In a powered walking suit, a cord pulls the left knee straight by way of this frame on the shin. Datum: knee axis in the leg's middle plane; x backward, z up, "out" sideways, in mm.

Neighbours and loads:
- Thigh frame's fork: gap 14.4, centred 73 out; cheeks 6 thick, R27 round the axis. Its pin runs in two flanged bushes, 10 outside, flanges 1 thick.
- Stop block on the thigh: with the knee straight, its face lies 24° ahead of upright, at 44 to 61 from the axis.
- Cord: 1.5 thick, 400 N, from above, in the plane 73 out; its arm must be 67 with the knee nearly straight.
- Cord's end: a ratchet dial, base 30 diameter, two M3 screws 16 apart, at x −36, out 42, z −221.
- Padded shin: about R58 at x 8, z −94, and R57 at x 13, z −232. A 25 mm strap closes behind at each height; its buckle, on the inner side, has a round foot 26 in diameter, held by an M4 screw in a melted-in insert.
- Sensor board 42 × 22, outside, below the knee.

The knee bends 0 to 110°. Sweat; 150 a year.

The cord must turn round a cam and then reach a dial near the ankle, so cam, strut and shin bands become one body. Laser-sintered PA12 allows the hollow strut and the curved cord channel inside it; the bush seat is reamed afterward.

The cam is 12 mm thick, so with two 1 mm flanges it leaves 0.2 mm a side in the fork. Its radius is 70 mm, with a groove 3 mm wide whose floor lies at 66.25 mm; that puts the cord's middle at 67 mm. The arm keeps that length up to about 20° of bend; beyond, the cord rests on the nose alone, and the arm falls to 57 mm at 60° and 36 mm at 110°. Two slots, 13 mm wide, leave 6.75 mm of material under the groove. The nose has a flat radial face for the thigh's stop. As drawn, nothing keeps fingers out from between the two: they stand about 86 mm apart at full bend, and close with about 510 N (400 × 67 / 52.5). Cloth alone would give way to a finger, and a rigid hood on the thigh would make a new trap where its lower edge comes down on the strut. The thigh frame's designer is therefore asked for a folding bellows with stiff ribs, from thigh frame to strut, in front and on both sides. In front it stays 72 mm from the axis, clear of the cord and of the nose's sweep at 70 mm, and stretches by 138 mm there (72 mm through 110°), with its ribs no more than 10 mm apart at full bend. Its side walls lie between 60 and 90 out, and reach in to the fork's R27. Its lowest rib straddles the strut, where two M3 screws with lock nuts hold it through 3.4 mm holes, 30 mm apart, in the solid part above the strut's hollow. The suit isn't worn without this bellows, and at no bend may a test finger reach the gap.

Two bands, 7 mm thick and 26 and 24 mm high, hold the frame to the shin, and 8 mm rods join them as an open ladder. The cord swings the frame's lower end forward, so at the ankle it is the strap behind the leg that passes on the force, not the band in front. Two 10 mm holes empty the strut of powder. Near the ankle, a solid heel ties the strap's eye to band and strut under the dial's seat.

The model, in CadQuery:

```python
"""Left shank frame."""

import math
import cadquery as cq

WEB_W = 25
WEB_T = 1.5
SLOT_W, BAR_W, BAR_T = 27, 6, 4
LOOP_LENGTH = 22
CLIP_D = 26
CLIP_NECK = 8
CLIP_REACH = 14
CLIP_ANGLE = 35
CORD_D, GROOVE_W = 1.5, 3
CAM_OUT, CAM_T, CAM_R, CAM_NOSE, CAM_TAIL = 73, 12, 70, 114, 238
CAM_SLOTS, CAM_SLOT_R, CAM_SLOT_W = ((135, 154), (191, 224)), 53, 13
HUB_R, CAM_BOSS_R, CHEEK_T = 27, 42, 6
CORD_R = 67
BUSH_D = 10
BUSH_FLANGE_T = 1
KNEE_PLAY = 0.2
FORK_GAP = CAM_T + 2 * (BUSH_FLANGE_T + KNEE_PLAY)
FORK_IN, FORK_OUT = CAM_OUT - FORK_GAP / 2, CAM_OUT + FORK_GAP / 2
CHANNEL_D = 4.4
STRUT_ROWS = ((-38, -36, 10, 65, 81), (-73, -44, 10, 61, 83), (-108, -44, 6, 56, 82), (-143, -44, -3, 49, 75), (-178, -45, -15, 42, 66), (-216, -46, -20, 32, 56))
STRUT_HOLLOW = ((-54, -25, 4, 67, 74), (-75, -27, 4, 65, 73), (-108, -27, 1, 60, 73), (-143, -27, -8, 53, 70), (-166, -27, -16, 49, 64))
POWDER_HOLES = ((-11, -66), (-16, -135))
BELLOWS_HOLES = ((-30, -48), (0, -48))  # for the bellows that keeps fingers from the cam's nose
SHIN_BAND = ((8, -94), 5, 58, 26, (-62, 84))  # centre, tilt, inner radius, height, angles
ANKLE_BAND = ((13, -232), 12, 57, 24, (-62, 62))
BAND_WALL, ROD_D, RUNG_Z = 7, 8, -168
HEEL = ((-7, 0), (-12, 1.5), (-25, -9), (-36, -31), (-27, -37), (-7, -17))  # section about the ankle strap's bar
RODS = ((4, 0, 2), (-36, -28, -18), (-56, -52, -44))
SHANK_CHANNEL = ((-34, 72, -72), (-34, 70, -110), (-34, 63, -150), (-34, 54, -182))
SHANK_BOX = (-18, 91, -94, 90)
DIAL_ANGLE = 40
DIAL_D = 34
DIAL_BASE_D = 30
DIAL_BASE_H = 8
DIAL_SCREWS = 16
BOX_L, BOX_W, BOX_R, BOX_WALL, BOX_DEPTH, LID_T = 62, 28, 6, 2, 10, 2
BOX_SCREWS, SENSOR_BOARD, SENSOR_HOLES, SENSOR_FLOOR = 52, (42, 22, 1), ((-18, 7.5), (18, -7.5)), 1.5
LEAD_D, LEAD_SINK = 3.5, 1.3  # a lead lies in an open groove, and the lid squeezes it by 0.45
LEG_STRAPS = {"Calf": ((8, -97), 8, 60, (117, 272)),  # centre, tilt, radius, angles
              "Ankle": ((13, -232), 12, 59, (92, 272))}


def sin(degrees):
    return math.sin(math.radians(degrees))


def cos(degrees):
    return math.cos(math.radians(degrees))


def polar(radius, degrees):
    return radius * cos(degrees), radius * sin(degrees)


def at(x=0, y=0, z=0):
    return cq.Location(cq.Vector(x, y, z))


def turn(x=0, y=0, z=0):
    """A turn about one of the axes."""
    return cq.Location((0, 0, 0), (x, y, z))


def spot(place, x=0, y=0, z=0):
    """A point given in a place's own coordinates."""
    return cq.Vector(*(place * at(x, y, z)).toTuple()[0])


def way(place, x, y, z):
    """A direction given in a place's own coordinates."""
    return spot(place, x, y, z) - spot(place)


def block(place, xs, ys, zs, radius=0):
    """A block between the given limits, its upright edges rounded."""
    part = cq.Workplane(origin=(xs[0], ys[0], zs[0])).box(xs[1] - xs[0], ys[1] - ys[0], zs[1] - zs[0], centered=False)
    if radius:
        part = part.edges("|Z").fillet(radius)
    return part.val().moved(place)


def peg(places, d, zs):
    """A round boss or hole along each place's z."""
    pin = cq.Workplane(origin=(0, 0, zs[0])).circle(d / 2).extrude(zs[1] - zs[0]).val()
    return cq.Workplane().newObject([pin.moved(place) for place in places])


def both(size):
    return -size / 2, size / 2


def curve_through(points, ends=None):
    return cq.Edge.makeSpline(points, ends)


def rod(curve, d):
    """A round rod along a smooth curve."""
    section = cq.Wire.makeCircle(d / 2, curve.positionAt(0), curve.tangentAt(0))
    return cq.Solid.sweep(section, [], cq.Wire.assembleEdges([curve]))


def swell(rows, fullness=3.5):
    """A smooth upright body through rows (z, x0, x1, out0, out1), each section a full oval."""
    def bulge(v):
        return math.copysign(abs(v) ** (2 / fullness), v)

    sections = []
    for z, x0, x1, out0, out1 in rows:
        points = [cq.Vector((x0 + x1 + (x1 - x0) * bulge(cos(a))) / 2, -(out0 + out1 + (out1 - out0) * bulge(sin(a))) / 2, z) for a in range(-75, 285, 30)]
        sections.append(cq.Wire.assembleEdges([cq.Edge.makeSpline(points, periodic=True, parameters=list(range(13)))]))
    return cq.Solid.makeLoft(sections)


def turned(profile):
    """A piece of revolution about z from its half section (radius, height)."""
    return cq.Workplane("XZ").polyline(profile).close().revolve(360, (0, 0, 0), (0, 1, 0)).val()


def rounded(width, height, radius):
    return cq.Sketch().rect(width, height).vertices().fillet(radius).reset()


def plate(points, half_width):
    """A piece with a rounded section in x and z, reaching equally far to both sides."""
    section = cq.Sketch().polygon([*points, points[0]]).vertices().fillet(2).reset()
    return cq.Workplane("XZ").placeSketch(section).extrude(half_width, both=True).val()


KNEE = cq.Location(cq.Plane.named("XZ"))  # its z points to the outer side
# From the middle of a bar to the middle of the webbing round it, which bends no tighter than its thickness
LIFT = max(BAR_T / 2, WEB_T) + WEB_T / 2 + 0.05


def tangent(radius, angle):
    """A place on a circle about z: x along it toward larger angles, z outward."""
    return cq.Location(cq.Plane((*polar(-radius, angle), 0), (*polar(-1, angle + 90), 0), (*polar(-1, angle), 0)))


def tilted(centre, tilt):
    return at(centre[0], 0, centre[1]) * turn(y=tilt)


def countersunk_hole(d, depth, above):
    """The hole for an ISO 10642 screw whose head's top is at the origin."""
    head, bore = 1.12 * d + 0.02, 0.56 * d
    return turned([(0, -depth), (bore, -depth), (bore, bore - head), (head, 0), (head, above), (0, above)])


def strap_bars(name):
    """The bars at a leg strap's outer and inner end, about the strap's own centre."""
    radius, angles = LEG_STRAPS[name][2:4]
    return (tangent(radius, angles[0]) * at(-LOOP_LENGTH - 1, 0, LIFT), tangent(radius, angles[1]) * turn(z=180) * at(-LOOP_LENGTH - 1, 0, LIFT))


def clip_seat(angle):
    """Where a buckle's round foot bears on the frame, seen from its bar."""
    return at(-CLIP_NECK, 0, 0) * turn(y=-angle) * at(-CLIP_REACH, 0, -BAR_T / 2)


def on_shin(angle, z):
    (top_x, top_z), (foot_x, foot_z) = SHIN_BAND[0], ANKLE_BAND[0]
    x, y = polar(-SHIN_BAND[2] - BAND_WALL / 2, angle)
    return cq.Vector(top_x + (foot_x - top_x) * (z - top_z) / (foot_z - top_z) + x, y, z)


def box_place(x, out, z, angle):
    return KNEE * at(x, z, out - LID_T) * turn(z=angle)


STRAP_AT = {name: tilted(*row[:2]) for name, row in LEG_STRAPS.items()}
TAB_AT = {name: STRAP_AT[name] * strap_bars(name)[0] for name in LEG_STRAPS}
BUCKLE_AT = {name: STRAP_AT[name] * strap_bars(name)[1] for name in LEG_STRAPS}
SHANK_SEATS = [BUCKLE_AT[name] * clip_seat(CLIP_ANGLE) for name in LEG_STRAPS]
SHANK_BOX_AT = box_place(*SHANK_BOX)
DIAL_AT = tilted(*ANKLE_BAND[:2]) * tangent(ANKLE_BAND[2] + BAND_WALL + 2, DIAL_ANGLE) * turn(z=90)
CAM_EXIT = 224
KNEE_IN, KNEE_OUT = FORK_IN - CHEEK_T, FORK_OUT + CHEEK_T
DIAL_SINK = 7.4


def on_cam(angle):
    """A point of the tendon on the cam, and its way toward the foot."""
    return cq.Vector(CORD_R * cos(angle), -CAM_OUT, CORD_R * sin(angle)), cq.Vector(-sin(angle), 0, cos(angle))


SHANK_WAY = curve_through([on_cam(CAM_EXIT)[0], *[cq.Vector(x, -out, z) for x, out, z in SHANK_CHANNEL], spot(DIAL_AT, DIAL_BASE_D / 2, 0, 3)],
                          [on_cam(CAM_EXIT)[1], way(DIAL_AT, -1, 0, -0.2)])


def strap_tab(body, place):
    """An eye in a frame's edge, with room for the loop; its bar flares into both cheeks."""
    eye = plate([(BAR_W / 2 + 2, 3), (-11, 3), (-25, -9), (-22, -13.5), (-9, -3), (BAR_W / 2 + 2, -3)], SLOT_W / 2 + 4)
    flare, straight = 1.6, WEB_W + 0.2
    flared = (
        cq.Workplane("XZ", origin=(0, SLOT_W / 2, 0))
        .slot2D(BAR_W + flare, BAR_T + flare)
        .workplane(offset=(SLOT_W - straight) / 2)
        .slot2D(BAR_W, BAR_T)
        .workplane(offset=straight)
        .slot2D(BAR_W, BAR_T)
        .workplane(offset=(SLOT_W - straight) / 2)
        .slot2D(BAR_W + flare, BAR_T + flare)
        .loft(ruled=True)
    )
    return (
        body.union(eye.moved(place))
        .cut(block(place, (-7, LOOP_LENGTH + 8), both(SLOT_W), (-5, 5), 1))
        .union(flared.val().moved(place))
    )


def buckle_room(place):
    return block(place, (-CLIP_NECK - 3, LOOP_LENGTH + 8), both(SLOT_W + 7), (-5, 12))


def seat_holes(body, seats):
    """Room for each buckle's foot, and the hole for its insert."""
    for seat in seats:
        body = body.cut(block(seat, (-CLIP_D / 2 - 1, CLIP_REACH + 3), both(SLOT_W + 8), (0, 12), 10))
    return body.cut(peg(seats, 5, (-16, 1)))


def box_body(place):
    flare, height = 8, BOX_DEPTH + 7
    foot = rounded(BOX_L + 1.5 * flare, BOX_W + flare, BOX_R + flare / 2)
    rim = rounded(BOX_L, BOX_W, BOX_R)
    blister = cq.Workplane(origin=(0, 0, -height)).placeSketch(foot, rim.moved(at(z=height))).loft(ruled=True)
    return blister.val().moved(place)


def box_pocket(body, place):
    """The pocket for a sensor board, with posts for its screws, holes for the lid's, and a groove for the lead."""
    posts = [place * at(x, y, -BOX_DEPTH) for x, y in SENSOR_HOLES]
    lead = place * at(BOX_L / 2, 6.5, -LEAD_SINK) * turn(y=90)
    return (
        body.cut(block(place, both(SENSOR_BOARD[0] + 3), both(BOX_W - 2 * BOX_WALL), (-BOX_DEPTH, 1), 2))
        .union(peg(posts, 5.5, (-1, SENSOR_FLOOR)))
        .cut(peg(posts, 1.7, (-5, SENSOR_FLOOR + 1)))
        .cut(peg([place * at(x) for x in both(BOX_SCREWS)], 1.7, (-6, 1)))
        # Open toward the lid, so that a lead is laid in with its plug on
        .cut(block(lead, (-2 * LEAD_D, LEAD_D / 2), both(LEAD_D + 0.3), (-11, 9), LEAD_D / 2))
        .cut(block(place, (SENSOR_BOARD[0] / 2 - 1, BOX_L / 2 - 2.5), (3, 9.5), (-6.5, 1), 1.5))  # the lead sinks to its plug here
    )


def cam_outline(radius, nose):
    """The cam seen from the side, out to that radius."""
    tail, tip = polar(radius, CAM_TAIL), polar(radius, CAM_NOSE)
    outline = (
        cq.Workplane()
        .polyline([tail, (-20, -64), (8, -64), (8, 0), (4, HUB_R - 2), polar(40, CAM_NOSE + 6), polar(45, CAM_NOSE), tip])
        .threePointArc(polar(radius, (CAM_NOSE + CAM_TAIL) / 2), tail)
        .close()
    )
    return cq.Sketch().face(outline.val()).vertices(cq.selectors.NearestToPointSelector((*tip, 0))).fillet(nose).reset()


def cam_slots(width):
    """The cam's slots as solids, from the middle of the leg outward."""
    inner, outer = CAM_SLOT_R - width / 2, CAM_SLOT_R + width / 2
    slots = cq.Workplane("XZ")
    for start, end in CAM_SLOTS:
        middle = (start + end) / 2
        start_cap = spot(turn(z=start), CAM_SLOT_R, -width / 2)
        end_cap = spot(turn(z=end), CAM_SLOT_R, width / 2)
        slots = (
            slots.moveTo(*polar(outer, start))
            .threePointArc(polar(outer, middle), polar(outer, end))
            .threePointArc((end_cap.x, end_cap.y), polar(inner, end))
            .threePointArc(polar(inner, middle), polar(inner, start))
            .threePointArc((start_cap.x, start_cap.y), polar(outer, start))
            .close()
        )
    return slots.extrude(KNEE_OUT + 10)


def band(centre, tilt, radius, height, angles):
    """A band round the front of the shin."""
    section = rounded(BAND_WALL, height, 2.5).moved(at(radius + BAND_WALL / 2))
    part = cq.Workplane("XZ").placeSketch(section).revolve(angles[1] - angles[0], (0, 0, 0), (0, 1, 0))
    return part.val().moved(tilted(centre, tilt) * turn(z=180 + angles[0]))


def make_left_shank_frame():
    # Cam, with two slots and a raised boss
    part = (
        cq.Workplane("XZ", origin=(0, -(CAM_OUT - CAM_T / 2), 0))
        .placeSketch(cam_outline(CAM_R, 10).circle(HUB_R).clean())
        .extrude(CAM_T)
        .cut(cam_slots(CAM_SLOT_W))
        .edges("not |Y")
        .fillet(1.8)
    )
    start, end = CAM_NOSE + 10, 280
    boss = (
        cq.Workplane("XZ", origin=(0, -CAM_OUT, 0))
        .moveTo(*polar(CAM_BOSS_R, start))
        .threePointArc(polar(CAM_BOSS_R, (start + end) / 2), polar(CAM_BOSS_R, end))
        .lineTo(*polar(HUB_R + 1, end))
        .threePointArc(polar(HUB_R + 1, (start + end) / 2), polar(HUB_R + 1, start))
        .close()
        .extrude(FORK_GAP / 2 + CHEEK_T - 1)
        .faces("<Y")
        .edges(cq.selectors.RadiusNthSelector(-1))
        .fillet(5)
    )
    part = part.union(boss)

    # Strut, bands, and the ladder between the bands
    strut = cq.Workplane(obj=swell(STRUT_ROWS)).cut(cam_slots(CAM_SLOT_W + 2 * 1.8))
    part = part.union(strut).union(band(*SHIN_BAND)).union(band(*ANKLE_BAND))
    top, foot = SHIN_BAND[0][1], ANKLE_BAND[0][1] + 10
    for angles in RODS:
        part = part.union(rod(curve_through([on_shin(angle, z) for angle, z in zip(angles, (top, RUNG_Z, foot))]), ROD_D))
    for start, end in ((RODS[1][1], RODS[2][1]), (RODS[0][1], 52)):
        part = part.union(rod(curve_through([on_shin(angle, RUNG_Z) for angle in (start, (start + end) / 2, end)]), ROD_D - 2))
    part = (
        part.union(box_body(SHANK_BOX_AT))
        .union(peg(SHANK_SEATS, CLIP_D, (-8, 0)))
        .union(peg([DIAL_AT], DIAL_BASE_D, (-8, 0)))
    )

    # A solid heel ties the ankle strap's eye to band and strut, under the dial's seat
    part = (
        part.union(plate(HEEL, SLOT_W / 2 + 3.5).moved(TAB_AT["Ankle"]))
        .cut(peg([tilted(*ANKLE_BAND[:2])], 2 * ANKLE_BAND[2] - 0.2, (-20, 20)))
        .cut(peg([tilted(ANKLE_BAND[0], -2)], 2 * ANKLE_BAND[2] - 2, (0, 120)))
    )
    for name in LEG_STRAPS:
        part = strap_tab(part, TAB_AT[name]).cut(buckle_room(BUCKLE_AT[name]))
    part = seat_holes(part, SHANK_SEATS)
    part = box_pocket(part, SHANK_BOX_AT)
    part = (
        part.cut(swell(STRUT_HOLLOW))
        .cut(peg([KNEE * at(x, z) for x, z in POWDER_HOLES], 10, (45, 68)))
        .cut(peg([KNEE * at(x, z) for x, z in BELLOWS_HOLES], 3.4, (KNEE_IN, KNEE_OUT)))  # the bellows' lowest rib is bolted through here
    )
    dial = turned([(0, 0), (DIAL_BASE_D / 2 + 0.4, 0), (DIAL_BASE_D / 2 + 0.4, DIAL_BASE_H - 1), (DIAL_D / 2 + 1, DIAL_BASE_H - 1), (DIAL_D / 2 + 1, 30), (0, 30)])
    part = part.cut(dial.moved(DIAL_AT))
    for x in both(DIAL_SCREWS):
        part = part.cut(countersunk_hole(3, 9, 4).moved(DIAL_AT * at(x, 0, -DIAL_SINK) * turn(x=180)))

    # The tendon's groove round the cam, and its channel down the strut
    groove_at = (0, -(CAM_OUT - GROOVE_W / 2), 0)
    core = (
        cq.Workplane("XZ", origin=groove_at)
        .placeSketch(cam_outline(CORD_R - CORD_D / 2, 7).circle(CAM_SLOT_R + CAM_SLOT_W / 2 + 1).clean())
        .extrude(GROOVE_W)
    )
    groove = (
        cq.Workplane("XZ", origin=groove_at)
        .polyline([(0, 0), polar(90, CAM_NOSE - 5), (-110, 0), polar(100, CAM_EXIT + 9)])
        .close()
        .extrude(GROOVE_W)
        .cut(core)
    )
    return part.cut(groove).cut(rod(SHANK_WAY, CHANNEL_D)).cut(peg([KNEE], BUSH_D, (KNEE_IN, KNEE_OUT)))


result = make_left_shank_frame()
```
